A drone's pilot camera hangs between two identical supports, one each side, which must hold its tilt and suit different cameras. That makes 3,000 a year.

Datum: the level of the frame plate's top, on the craft's centreline under the camera's pivot. The plate is cut away to 10.2 mm either side of the centreline, so that the camera can hang through it. The pivot axis runs crosswise, 3.1 mm up. Cameras are 14 to 20 mm wide, with an M2 thread in each side on that axis; the M2x5 screw should enter 2.5 mm. The plate has 2.2 mm holes at 6 mm fore and aft, 14 mm out from the centreline, for M2 screws with 3.8 mm heads.

The tilt is set by hand, from level to 30 degrees up, and must stay put in flight. The camera weighs 9 g and sees 5 g, so 0.45 N over both supports. Our printers run rigid filament only.

The fixed holes and the changing camera width call for slots. From the narrowest camera to the widest each side moves 3 mm, so the two slots allow that travel, centred 5.5 mm from the face that bears on the camera. Small ticks mark both ends.

The block is 18 x 9.8 x 6.2 mm, with the pivot at half its height. A pocket from the outer side sinks the pivot screw and leaves a 2.5 mm wall, which gives 2.5 mm of thread in the camera. Tightening that screw draws wall and camera together, and friction holds the tilt. The load is only a quarter of a newton a side.

It is printed in PETG, standing on its foot. The pocket's ends are round and its flat roof spans only 3.4 mm, so no support is needed. The slots are sunk 1.2 mm for the heads. PETG passes vibration on to the camera.

The part in FreeCAD (millimetres):

```python
"""Camera block."""

import FreeCAD as App
import Part
from FreeCAD import Vector

M2_HOLE = 2.2
EDGE_BREAK = 0.3
BLOCK_L, BLOCK_W, BLOCK_H, BLOCK_WALL = 18, 9.8, 6.2, 2.5
BLOCK_PITCH, BLOCK_SCREW_Y, BLOCK_SINK = 12, 14, 1.2
NARROW_CAMERA, WIDE_CAMERA = 14, 20  # the blocks slide to suit


def make_slot(centers, width, height):
    """A slot along x, centred on the origin, rising from z = 0."""
    c, r = centers / 2, width / 2
    wire = Part.Wire([
        Part.LineSegment(Vector(-c, -r, 0), Vector(c, -r, 0)).toShape(),
        Part.Arc(Vector(c, -r, 0), Vector(c + r, 0, 0), Vector(c, r, 0)).toShape(),
        Part.LineSegment(Vector(c, r, 0), Vector(-c, r, 0)).toShape(),
        Part.Arc(Vector(-c, r, 0), Vector(-c - r, 0, 0), Vector(-c, -r, 0)).toShape(),
    ])
    return Part.Face(wire).extrude(Vector(0, 0, height))


def make_camera_block():
    """Origin on the plate, in the face that bears on the camera."""
    slot_y, slide = BLOCK_SCREW_Y - (NARROW_CAMERA + WIDE_CAMERA) / 4, (WIDE_CAMERA - NARROW_CAMERA) / 2
    block = Part.makeBox(BLOCK_L, BLOCK_W, BLOCK_H, Vector(-BLOCK_L / 2, 0, 0))
    for y, radius in ((0, 3), (BLOCK_W, 2)):
        corners = [e for e in block.Edges
                   if abs(e.BoundBox.ZLength - BLOCK_H) < 0.01 and abs(e.CenterOfMass.y - y) < 0.01]
        block = block.makeFillet(radius, corners)
    block = block.makeChamfer(EDGE_BREAK, [e for e in block.Edges if e.CenterOfMass.z > BLOCK_H - 0.01])

    cuts = []
    for width, depth in ((M2_HOLE, BLOCK_H), (4.1, BLOCK_SINK)):
        for s in (-1, 1):
            slot = make_slot(slide, width, depth)
            slot.Placement = App.Placement(Vector(s * BLOCK_PITCH / 2, slot_y, BLOCK_H - depth),
                                           App.Rotation(Vector(0, 0, 1), 90))
            cuts.append(slot)

    # ticks: where the screws stand for the narrow and the wide camera
    for sx in (-1, 1):
        for sy in (-1, 1):
            x, y = sx * (BLOCK_PITCH / 2 - 0.6) / 2, slot_y + sy * slide / 2
            cuts.append(Part.makeBox(1.4, 0.5, 0.3, Vector(x - 0.7, y - 0.25, BLOCK_H - 0.3)))

    pocket = make_slot(7.6 - 4.2, 4.2, BLOCK_W - BLOCK_WALL)
    pocket.Placement = App.Placement(Vector(0, BLOCK_W, BLOCK_H / 2), App.Rotation(Vector(1, 0, 0), 90))
    cuts.append(pocket)

    for cutter in cuts:
        block = block.cut(cutter)
    hole = Part.makeCylinder(M2_HOLE / 2, BLOCK_W + 2, Vector(0, -1, BLOCK_H / 2), Vector(0, 1, 0))
    return block.cut(hole).removeSplitter()


result = make_camera_block()
Part.show(result)
```
